A wheel spring in an indoor transport robot needs a located foot, and a way to be kept short while the drive module is fitted. Design that foot.

Requirements:
- Spring: 28 mm outside, 22 mm inside, ground ends, up to 280 N.
- It stands on an 8 mm steel bracket with a 12.5 mm hole on the spring's axis.
- The spring's end may lie at most 2.5 mm above the bracket.
- The spring must not wander sideways as the wheel rises and falls 8 mm.
- For fitting, an M6 screw comes down the spring's axis from its upper end. It must be able to hold the spring compressed against this part, with about 270 N, and be removed afterwards.
- Nothing may need tightening in service; the spring always stays compressed.
- 400 pieces a year, for dry, dusty rooms.

Everything here lies on one axis, so I turn the seat from S235 bar and zinc-plate it.

A 28 mm flange matches the spring's outside. It is 2 mm thick, within the 2.5 mm allowed, and lies on the bracket, so the spring's force goes straight through it. Below, a pilot 12 mm across and 3 mm long drops into the 12.5 mm hole. Above, a 21 mm spigot stands 6 mm into the 22 mm spring and leaves 0.5 mm all round. The constant preload holds the seat down, so it needs no fastener of its own.

The M6 thread runs right through, 11 mm in all, which is ample for the 270 N of the compressed spring. The leading edges of pilot and spigot have 0.5 mm chamfers so that both enter easily.

The part in CadQuery (millimetres):

```python
"""Spring seat. Tapped for a fitting screw that comes down through the spring, and keeps it short while the drive module goes in or out."""

import cadquery as cq

SPRING_D = 28
SEAT_T = 2
SEAT_SPIGOT = 21
SEAT_SPIGOT_L = 6
SEAT_PILOT = 12
SEAT_PILOT_L = 3
SEAT_THREAD = 6
EDGE = 0.5  # lead-in chamfer of turned pieces

result = (
    cq.Workplane("XY", origin=(0, 0, -SEAT_PILOT_L))
    .circle(SEAT_PILOT / 2)
    .extrude(SEAT_PILOT_L)
    .faces(">Z")
    .workplane()
    .circle(SPRING_D / 2)
    .extrude(SEAT_T)
    .faces(">Z")
    .workplane()
    .circle(SEAT_SPIGOT / 2)
    .extrude(SEAT_SPIGOT_L)
    .faces("<Z or >Z")
    .edges()
    .chamfer(EDGE)
    .faces(">Z")
    .workplane()
    .hole(SEAT_THREAD)
)
```
